- The fixed core of a drone's outrunner motor: it holds the shaft's bearings and the stator, and lets cooling air through.
- Datum: the flat seat below it, on the shaft's axis.
- Bearings: two of 20 x 42 x 12 mm, at heights 11 to 23 and 35 to 47 mm.
- Stator: bore 90 mm, at heights 21 to 46 mm, bonded on.
- Seat: clearance holes for M5 at (±28, ±34) and 4 mm dowels at (-38, ±25.5). The screws reach 8 mm above it, the dowels 5 mm.
- Air comes in from the sides at the seat and must leave above, inside the stator's bore.
- Loads: 465 N along the shaft through the bearings; 30 N m on the stator.
- Dust and spray pass with the air.
- Four for each aircraft, 1,600 a year.

Bearing seats and stator spigot must share one axis, so the base is turned from 6061-T6 and only its openings are milled.

Each bearing goes in from its own end against a 12 mm shoulder between them. The seats are 41.98 mm, a light press. A spigot of 89.96 mm carries the stator.

Air enters through four gates in the foot, 28 mm wide and 10 mm high, and rises through four curved windows between hub and spigot. The windows leave spokes 3.4 mm thick at their narrowest but 47 mm tall. Shared between four, 465 N is under 1 MPa.

The motor's torque does not cross the spokes. It runs from the stator down the outer wall, 4.4 mm thick, into the 100 mm foot. The M5 threads lie between the gates, where that foot is whole. Two 4.1 mm holes fit over the dowels. Anodising protects the surfaces from spray.

The part in OpenSCAD (millimetres):

```openscad
// Motor base. Bearing housing and stator carrier. Air enters by four gates in its foot and rises through the windows.
// The seat lies at z = 31, so the brief's heights are z - 31.

$fn = 96;
eps = 0.5;

MOUNT_TOP = 31;
MOTOR_SCREWS = [for (x = [-28, 28], y = [-34, 34]) [x, y]];
MOTOR_DOWELS = [for (k = [1, -1]) [-38, k * 25.5]];
SCREW_D = 5;
SCREW_PITCH = 0.8;
SCREW_DEPTH = 10;
DOWEL_D = 4.1;
DOWEL_DEPTH = 6;
BEARING = [20, 42, 12];  // 6004
BEARING_Z = [42, 66];
BASE_TOP = 78;
STATOR_Z = 52;
STATOR_BORE = 90;

SEAT_R = BEARING[1] / 2 - 0.008;
BEARING_GAP = [BEARING_Z[0] + BEARING[2], BEARING_Z[1]];
BASE_PROFILE = [
    [SEAT_R + 0.6, MOUNT_TOP], [49.5, MOUNT_TOP], [50, MOUNT_TOP + 0.5], [50, 45], [47, 48], [47, STATOR_Z],
    [STATOR_BORE / 2 - 0.02, STATOR_Z], [STATOR_BORE / 2 - 0.02, BASE_TOP - 1],
    [STATOR_BORE / 2 - 0.6, BASE_TOP], [SEAT_R + 0.6, BASE_TOP], [SEAT_R, BASE_TOP - 0.6],
    [SEAT_R, BEARING_GAP[1]], [18.5, BEARING_GAP[1]],
    [18.5, BEARING_GAP[0]], [SEAT_R, BEARING_GAP[0]], [SEAT_R, MOUNT_TOP + 0.6]
];
BASE_WINDOWS = 4;
WINDOW_R = 32.3;
WINDOW_W = 16.6;
WINDOW_ARC = 54;
AIR_GATE_W = 28;
AIR_GATE_H = 10;

function polar(r, a) = [r * cos(a), r * sin(a)];

// A curved slot round the origin, centred on +x.
module arc_slot(radius, width, sweep) {
    half = sweep / 2;
    step = sweep / 27;
    polygon([
        for (i = [1:26]) polar(radius + width / 2, -half + i * step),
        for (i = [0:48]) polar(radius, half) + polar(width / 2, half + i * 180 / 48),
        for (i = [1:26]) polar(radius - width / 2, half - i * step),
        for (i = [0:48]) polar(radius, -half) + polar(width / 2, 180 - half + i * 180 / 48)
    ]);
}

// A blind hole up from the seat.
module drill(d, depth) {
    translate([0, 0, MOUNT_TOP - eps])
        cylinder(d = d, h = depth + eps);
}

// Threads are plain at their major diameter; a blind one is drilled three pitches deeper.
module tap(d, pitch, depth) {
    drill(d, depth);
    drill(d - pitch, depth + 3 * pitch);
}

difference() {
    rotate_extrude($fn = 192)
        polygon(BASE_PROFILE);

    for (k = [0:BASE_WINDOWS - 1])
        rotate([0, 0, k * 360 / BASE_WINDOWS]) {
            translate([0, 0, MOUNT_TOP - eps])
                linear_extrude(BASE_TOP - MOUNT_TOP + 2 * eps)
                    arc_slot(WINDOW_R, WINDOW_W, WINDOW_ARC);
            translate([WINDOW_R + 12, 0, MOUNT_TOP])
                cube([24, AIR_GATE_W, 2 * AIR_GATE_H], center = true);
        }

    for (at = MOTOR_SCREWS)
        translate(at)
            tap(SCREW_D, SCREW_PITCH, SCREW_DEPTH);

    for (at = MOTOR_DOWELS)
        translate(at)
            drill(DOWEL_D, DOWEL_DEPTH);
}
```
